This part opens the valve of an inverted spray can when a solenoid lifts its far end.

Datum: the pivot, a fixed 4 mm pin lying crosswise; distances are forwards and up, at rest.
- It swings in a plastic slot 23 mm wide that ends 10 mm behind the pivot.
- Nozzle washer: plastic, snaps into a 10 mm hole in a plate up to 1.85 mm thick. Hole 44.2 mm ahead, the plate's top 8.5 mm up.
- Solenoid's link: a cup of 16 mm diameter with an 18 mm foot, 99.5 mm ahead, rising through the part. A 4 mm crosswise pin, 24 mm long, sticks out of it at the pivot's height and lifts the part. The cup moves straight up by 16 mm.
- A rubber buffer, 25 mm across, lies under the cup, with its top 4 mm below the pivot's height.
- Load: 23.5 N at the cup, 54 N at the nozzle.
- Wet paint and solvent; 300 a year.

Paint will cover this lever, so it is stainless 304, laser-cut and folded to an upside-down channel: 22 mm wide, 14 mm high, 1.5 mm thick. The washer's snap fits that gauge, and the two legs give stiffness and a wide grip on the pivot. At the nozzle the moment is 23.5 × 55 = 1,300 N mm; the legs alone, at 98 mm³, see 13 MPa.

At the far end the top is cut away so that the cup can rise between the legs, with 0.5 mm at each side of its foot. Each leg lies on the cup's pin by an open notch 10 mm long. A round hole would jam, because the lever swings in an arc and the cup goes straight up. Above the notch 3 mm of leg is left: 23.5 N × 4 mm / 4.5 mm³ = 21 MPa, the highest stress in the part.

The legs are also cut back over the buffer, 1.5 mm above it, so that the cup lands on the rubber and the lever doesn't.

CAD program (build123d, mm):

```python
"""Trigger lever. x forwards, z up; the origin is on the can's axis, level with the legs' lower edges, and the pivot is at x = -43, z = 5.5.
Can lift the nozzle 7 for the solenoid's 16: the valve takes 2.3, which leaves 0 to 4.7 for the play between the can and the plate that holds it down, and for a short nozzle"""

from build123d import *

SHEET_T = 1.5
CRADLE_FRONT = 36
LEVER_X, LEVER_PIN, LEVER_PIN_Z, LEVER_W, LEVER_H = -43, 4, 5.5, 22, 14
NOZZLE_X, NOZZLE_HOLE = 1.2, 10  # the washer's top swings 2.3 aft as it lifts, so it starts ahead of the can's axis
SOLENOID_H = 38
CUP_FOOT = 1.5
BUFFER_D = 25
BUFFER_ROOM = 1.5
SOLENOID_AXIS = SOLENOID_H / 2
SOLENOID_X = CRADLE_FRONT + SHEET_T + SOLENOID_AXIS


def folded(points, thickness, plane=Plane.XY):
    """The section of a sheet folded along this middle line, with an inside radius of one thickness."""
    with BuildSketch(plane) as sketch:
        with BuildLine():
            FilletPolyline(*points, radius=1.5 * thickness)
        trace(line_width=thickness)
    return sketch.sketch


t, y = SHEET_T, (LEVER_W - SHEET_T) / 2
with BuildPart() as lever:
    extrude(folded([(-y, 0), (-y, LEVER_H - t / 2), (y, LEVER_H - t / 2), (y, 0)], t, Plane.YZ.offset(LEVER_X - 5)), SOLENOID_X - LEVER_X + 15, dir=(1, 0, 0))
    with Locations((SOLENOID_X - 10, 0, LEVER_H - 2 * t - 0.5)):
        Box(30, LEVER_W, LEVER_H, align=(Align.MIN, Align.CENTER, Align.MIN), mode=Mode.SUBTRACT)
    with Locations((NOZZLE_X, 0, LEVER_H)):
        Cylinder(NOZZLE_HOLE / 2, 4 * t, mode=Mode.SUBTRACT)
    with BuildSketch(Plane.XZ):
        with Locations((LEVER_X, LEVER_PIN_Z)):
            Circle(LEVER_PIN / 2 + 0.15)
        with Locations((SOLENOID_X + 1, 0)):
            RectangleRounded(10, 2 * LEVER_PIN_Z + LEVER_PIN, 1)  # the notch that lies on the spring cup's pin
        with Locations((SOLENOID_X, 0)):
            RectangleRounded(BUFFER_D + 2, 2 * (CUP_FOOT + BUFFER_ROOM), 1)
    extrude(amount=LEVER_W, both=True, mode=Mode.SUBTRACT)

result = lever.part
```
